This part clamps a spring clip onto the pin that carries it, on a bench soldering stand. The clip's tail is a split sheet tube, 5.4 mm outside and 4.5 mm inside, round a 4.4 mm pin. Measured along the pin from the centre of its ball, the closed tube runs from 8 to 19 mm, and joint plates swing about the ball with edges reaching 6.5 mm; the part must stay between 7 and 19 mm. An M4 hand screw with a 13.5 mm shank, turned with 0.3 N m, has to run in this part and press on the tail with 440 N, so that the clip holds 0.2 N m of twist on the pin. Eased, the clip must turn freely. Each stand has two, or 200,000 a year.

The screw needs a thread and a loop to pull against. A turned ring would do both, but at this volume a wrapped strip wastes less metal. I use DC01 strip, 1.52 mm thick and 10.5 mm wide, formed on a multi-slide and nickel plated.

One thickness would hold only two turns of M4. The ends therefore lap over each other under the screw and are tapped together, which gives 3.0 mm of thread. The inner lap runs 1.1 mm past the thread and butts against the outer one's bend.

The loop's round side has an inner radius of 3.7 mm against the tail's 2.7 mm, so the sleeve slips on easily and the screw pulls it up against the tail. Friction at both sides of the pin then holds 2 × 0.18 × 440 × 2.2 = 350 N mm. The bends at the laps have an inner radius of 0.8 mm.

CAD program (OpenSCAD, mm):

```openscad
/*
Clip sleeve. A strip wrapped round the clip's tail; its ends lap, and are tapped together.

x runs along the pin, from a point 12.7 mm from the centre of its ball; z runs from the centre of the loop's round side to the screw.
*/

$fn = 96;

THREAD_D = 4;
SLEEVE_T = 1.52;
SLEEVE_L = 10.5;
SLEEVE_R = 3.7;
SLEEVE_BEND = 0.8;
// the inner lap lies under the outer, and butts against its bend
LAP_Z = 2.4;
LAP_GAP = 0.04;
LAP_ENDS = [3.1, 4.5];
LAP_TOP = LAP_Z + LAP_GAP + 2 * SLEEVE_T;

outer_r = SLEEVE_R + SLEEVE_T;
bend_y = SLEEVE_R - SLEEVE_BEND;
inner_bend_z = LAP_Z - SLEEVE_BEND;
outer_bend_z = LAP_TOP - SLEEVE_T - SLEEVE_BEND;

// points of an arc about c, from angle a0 to a1
function arc(c, r, a0, a1) =
    let (n = ceil($fn * abs(a1 - a0) / 360))
    [for (i = [0:n]) let (a = a0 + (a1 - a0) * i / n) c + r * [cos(a), sin(a)]];

module sleeve() {
    inner_bend = [-bend_y, inner_bend_z];
    outer_bend = [bend_y, outer_bend_z];

    rotate([90, 0, 90])
        linear_extrude(SLEEVE_L, center = true)
            polygon(concat(
                // outside of the strip, from the inner lap's end to the outer lap's
                [[LAP_ENDS[0], LAP_Z + SLEEVE_T]],
                arc(inner_bend, SLEEVE_BEND + SLEEVE_T, 90, 180),
                arc([0, 0], outer_r, 180, 360),
                arc(outer_bend, SLEEVE_BEND + SLEEVE_T, 0, 90),
                [[-LAP_ENDS[1], LAP_TOP]],
                // and back along the inside
                [[-LAP_ENDS[1], LAP_TOP - SLEEVE_T]],
                arc(outer_bend, SLEEVE_BEND, 90, 0),
                arc([0, 0], SLEEVE_R, 360, 180),
                arc(inner_bend, SLEEVE_BEND, 180, 90),
                [[LAP_ENDS[0], LAP_Z]]
            ));
}

// the tapped hole goes through the two laps only
module thread() {
    cylinder(d = THREAD_D, h = 2 * LAP_TOP);
}

difference() {
    sleeve();
    thread();
}
```
